Eight spray nozzles stand round a ring pipe behind an orchard fan. Each needs a threaded seat that joins it to the pipe for good.

- Pipe: stainless, 16 mm outside, 2 mm wall, with an 8 mm hole at each nozzle.
- Nozzle: M14 x 1.5, thread 8 mm long, sealed by a ring under its 17 mm hexagon.
- The nozzle's sealing face must stand 20 mm off the pipe, square to it.
- Up to 25 bar of water with farm chemicals; nozzles are unscrewed often for cleaning.
- 2,400 a year.

Chemicals and a welded joint to stainless pipe call for stainless 304. At 2,400 a year the socket is turned from bar, then drilled and tapped.

A spigot 7.9 mm across and 3 mm long drops into the pipe's hole and centres the socket for welding. Its 0.1 mm of play in the 2 mm wall still lets the socket lean by about 3°, so a jig must hold it square until it is tacked. Above it the foot is only 12 mm across for 4 mm, because a wider one would overhang the 16 mm pipe and hide the weld. The foot is flat and touches the round pipe only along its top; at the sides the pipe falls away by 8 - √(8² - 6²) = 2.7 mm, and the welder must fill this gap with filler rod, against the spigot, or the joint will leak. Then the body widens to 20 mm, which leaves 3 mm round the thread and a full face for the sealing ring.

At 25 bar the wall sees 2.5 x 7 / 3 = 6 MPa; it is sized for spanners, not for pressure. The thread is 10 mm deep, 2 mm more than the nozzle's, so the ring always seats first. A 5 mm bore feeds the water through.

CAD program (FreeCAD, mm):

```python
"""Nozzle socket."""

import FreeCAD as App
import Part
from FreeCAD import Vector

SOCKET_L, SOCKET_PITCH = 20, 1.5  # height above the pipe; pitch of the nozzle's M14 thread

passage, thread_d = 5, 14
core = thread_d - SOCKET_PITCH
edge = 0.5  # lead-in chamfer on square outer corners

drill_end = SOCKET_L - 12.5
point_end = drill_end - 0.3 * (core - passage)  # where the drill's point meets the passage

# Half section (radius, z): up the outside, then down the bore
profile = [
    (7.9 / 2 - edge, -3),
    (7.9 / 2, -3 + edge),
    (7.9 / 2, 0),
    (12 / 2 - edge, 0),
    (12 / 2, edge),
    (12 / 2, 4),
    (20 / 2 - edge, 4),
    (20 / 2, 4 + edge),
    (20 / 2, SOCKET_L - edge),
    (20 / 2 - edge, SOCKET_L),
    (thread_d / 2, SOCKET_L),
    (thread_d / 2, SOCKET_L - 10),
    (core / 2, SOCKET_L - 10),
    (core / 2, drill_end),
    (passage / 2, point_end),  # the drill's point
    (passage / 2, -3),
]

points = [Vector(r, 0, z) for r, z in profile]
outline = Part.Face(Part.makePolygon(points + points[:1]))
socket = outline.revolve(Vector(0, 0, 0), Vector(0, 0, 1), 360)

result = socket
Part.show(result)
```
